The forearm of a desktop robot arm joins elbow and wrist, and a rod drives it by pulling at its tail with up to 170 N. From the elbow axis, X towards the hand and Y towards the arm's back, two flanged bearings (12 mm outside, 0.8 mm flanges) sit against outer faces 30 mm apart, a 5.98 mm wrist shaft lies at X 159.7, Y −9.8 and carries a hand 24.8 mm wide, and the rod's 6 mm press pin sits at X −40, Y 0, on the far side only. Inside run a 4 mm hose, a 4 mm cable and a levelling rod that rises to Y 43 between X 25 and 120; two 25 mm M3 spacers cross at X 41.5 and 111, Y 2.5, a cover's 47.9 × 11.9 mm collar enters the back at X 73.5, and 300 are needed a year.

A channel open at the belly gives two cheeks for the axles, a back that ties them against twist, and a duct for hose, cable and rod. It is one laser-cut blank of 2.5 mm 5052-H32, folded with a 2.5 mm inner radius, which this grade takes without cracking.

Folding cannot hold two seats in line, so the pivots are finished afterwards, through both cheeks: 11.99 mm for a light press on the elbow bearings and 6.00 mm for the wrist shaft. Inside width is 25 mm, which suits the spacers and leaves the hand 0.1 mm each side.

The back's inner face is at Y 46, 3 mm above the levelling rod. It runs from X 25 to 120 only, and beyond it the cheeks' edges stay 1.3 mm under the bends. The far cheek alone grows a tail for the pin, where 170 N presses with 170 / (6 × 2.5) = 11 MPa. A 20 mm high window in each cheek saves about 23 g in all.

The model, in FreeCAD:

```python
"""Forearm."""

from math import acos, atan2, cos, degrees, hypot, radians, sin

import FreeCAD as App
import Part
from FreeCAD import Vector

FORE_LENGTH = 160
LEVER = 40
FORE_DROOP = 3.5  # the wrist lies this far under the line of the forearm's back
SNUG = 0.01
CHAMFER = 0.3
CLEAR = {2: 2.4, 2.5: 2.9, 3: 3.4, 4: 4.5}  # clearance holes, ISO 273
SHEET, BEND_R = 2.5, 2.5
RELIEF = 1.3  # the cheeks' edges stay this far under the bends
FORE_W, FORE_BACK, FORE_WEB = 30, 48.5, (25, 120)
FORE_BELLY, FORE_KNEE, FORE_BROW = -1, 124.5, 137
NOSE_AT, NOSE_R = (153.5, -2.5), 21
FORE_HUMP, FORE_SCOOP, FORE_HORN, FORE_BOSS_R, FORE_HEEL = (0, 8, 27), (7, 42.5, -8), 15.5, 10, (-26.2, 15)
FORE_WINDOW = (43.5, 114, 23.5, 20)
FORE_STANDOFFS = [(41.5, 2.5), (111, 2.5)]
FORE_COVER_X = 73.5
FORE_SLOT = (48.5, 12.5)
LUG_R = 5.5
PIN_D = 6
AXLE_BEARING = (8, 12, 3.5, 13.6, 0.8)  # MF128 at elbow and wrist
AXLE_SEAT = AXLE_BEARING[1] - SNUG


def toward(start, length, heading):
    return start[0] + length * cos(radians(heading)), start[1] + length * sin(radians(heading))


ORIGIN = (0, 0)
WRIST_IN_FOREARM = toward(ORIGIN, FORE_LENGTH, -FORE_DROOP)
FORE_IN = FORE_W / 2 - SHEET


def tangent_normal(first, second):
    """Heading of the outward normal of the tangent from one node (x, y, r) to the next."""
    (x0, y0, r0), (x1, y1, r1) = (*first, 0)[:3], (*second, 0)[:3]
    return degrees(atan2(y1 - y0, x1 - x0) - acos((r0 - r1) / hypot(x1 - x0, y1 - y0)))


def outline(*nodes):
    """Face bounded by tangents and arcs round the nodes, counter-clockwise: (x, y) a corner, (x, y, r) a round, r < 0 a hollow."""
    nodes = [(*node, 0)[:3] for node in nodes]
    runs = []
    for first, second in zip(nodes, nodes[1:] + nodes[:1]):
        out = tangent_normal(first, second)
        runs.append((toward(first, first[2], out), toward(second, second[2], out), out))
    edges = []
    for (x, y, r), before, after in zip(nodes, runs[-1:] + runs, runs):
        if r:
            sweep = (after[2] - before[2]) % 360 - (360 if r < 0 else 0)
            middle = toward((x, y), r, before[2] + sweep / 2)
            edges.append(Part.Arc(Vector(*before[1]), Vector(*middle), Vector(*after[0])).toShape())
        edges.append(Part.LineSegment(Vector(*after[0]), Vector(*after[1])).toShape())
    return Part.Face(Part.Wire(edges))


def mouths(shape, *diameters):
    """Outer rims of the fitting bores, which get a lead-in."""
    return [e for e in shape.Edges
            if isinstance(e.Curve, Part.Circle) and e.isClosed()
            and any(abs(2 * e.Curve.Radius - d) < 0.001 for d in diameters)
            and abs(abs(e.CenterOfMass.z) - FORE_W / 2) < 0.001]


def cheek_edge(back):
    return back - SHEET - BEND_R - RELIEF


def finished_cheek(blank, back, web, window):
    """A cheek with its window, and the strip that rises to the bend."""
    start, end, height, width = window
    thickness = Vector(0, 0, SHEET)
    strip = Part.makeBox(web[1] - web[0], RELIEF + 1, SHEET, Vector(web[0], cheek_edge(back) - 1, 0))
    opening = outline((start, height, width / 2), (end, height, width / 2)).extrude(thickness)
    return blank.extrude(thickness).fuse(strip).removeSplitter().cut(opening)


def fore_cheek(tail):
    """The far cheek has the tail that the drive rod pulls on."""
    edge = cheek_edge(FORE_BACK)
    heel = (-LEVER, 0, LUG_R) if tail else FORE_HEEL
    blank = outline((0, 0, FORE_BOSS_R), (2 * FORE_BOSS_R, FORE_BELLY), (FORE_KNEE, FORE_BELLY), (*NOSE_AT, NOSE_R), (FORE_BROW, edge),
                    (FORE_HORN, edge), FORE_SCOOP, FORE_HUMP, heel)
    return finished_cheek(blank, FORE_BACK, FORE_WEB, FORE_WINDOW)


def channel_web(width, back, web, cover_x, slot):
    """The back of a channel with its two bends, and the slot that locates its cover."""
    bend_y, bend_z = back - SHEET - BEND_R, width / 2 - SHEET - BEND_R

    def line(start, end):
        return Part.LineSegment(Vector(web[0], *start), Vector(web[0], *end)).toShape()

    def bend(side, radius, start, end):
        points = [toward((bend_y, side * bend_z), radius, side * heading) for heading in (start, 45, end)]
        return Part.Arc(*[Vector(web[0], *point) for point in points]).toShape()

    outer, inner = SHEET + BEND_R, BEND_R
    profile = Part.Wire([
        bend(-1, outer, 90, 0),
        line((back, -bend_z), (back, bend_z)),
        bend(1, outer, 0, 90),
        line((bend_y, width / 2), (bend_y, width / 2 - SHEET)),
        bend(1, inner, 90, 0),
        line((back - SHEET, bend_z), (back - SHEET, -bend_z)),
        bend(-1, inner, 0, 90),
        line((bend_y, SHEET - width / 2), (bend_y, -width / 2)),
    ])
    part = Part.Face(profile).extrude(Vector(web[1] - web[0], 0, 0))

    length, slot_width = slot
    reach = (length - slot_width) / 2
    opening = outline((cover_x - reach, 0, slot_width / 2), (cover_x + reach, 0, slot_width / 2))
    opening = opening.rotated(Vector(0, 0, 0), Vector(1, 0, 0), -90)
    return part.cut(opening.extrude(Vector(0, 2 * back, 0)))


def bore(diameter, place):
    """Cylinder that drills through both cheeks."""
    return Part.makeCylinder(diameter / 2, 2 * FORE_W, Vector(*place, -FORE_W))


cheeks = [fore_cheek(tail).translated(Vector(0, 0, z)) for z, tail in ((-FORE_W / 2, False), (FORE_IN, True))]
arm = channel_web(FORE_W, FORE_BACK, FORE_WEB, FORE_COVER_X, FORE_SLOT).multiFuse(cheeks).removeSplitter()
for d, places in ((AXLE_SEAT, [ORIGIN]), (PIN_D, [WRIST_IN_FOREARM]), (CLEAR[3], FORE_STANDOFFS)):
    for place in places:
        arm = arm.cut(bore(d, place))
arm = arm.makeChamfer(CHAMFER, mouths(arm, PIN_D, AXLE_SEAT))
arm = arm.cut(bore(PIN_D, (-LEVER, 0)))  # the tail pin grips the sheet's whole thickness, and has the lead-in

result = arm
Part.show(result)
```
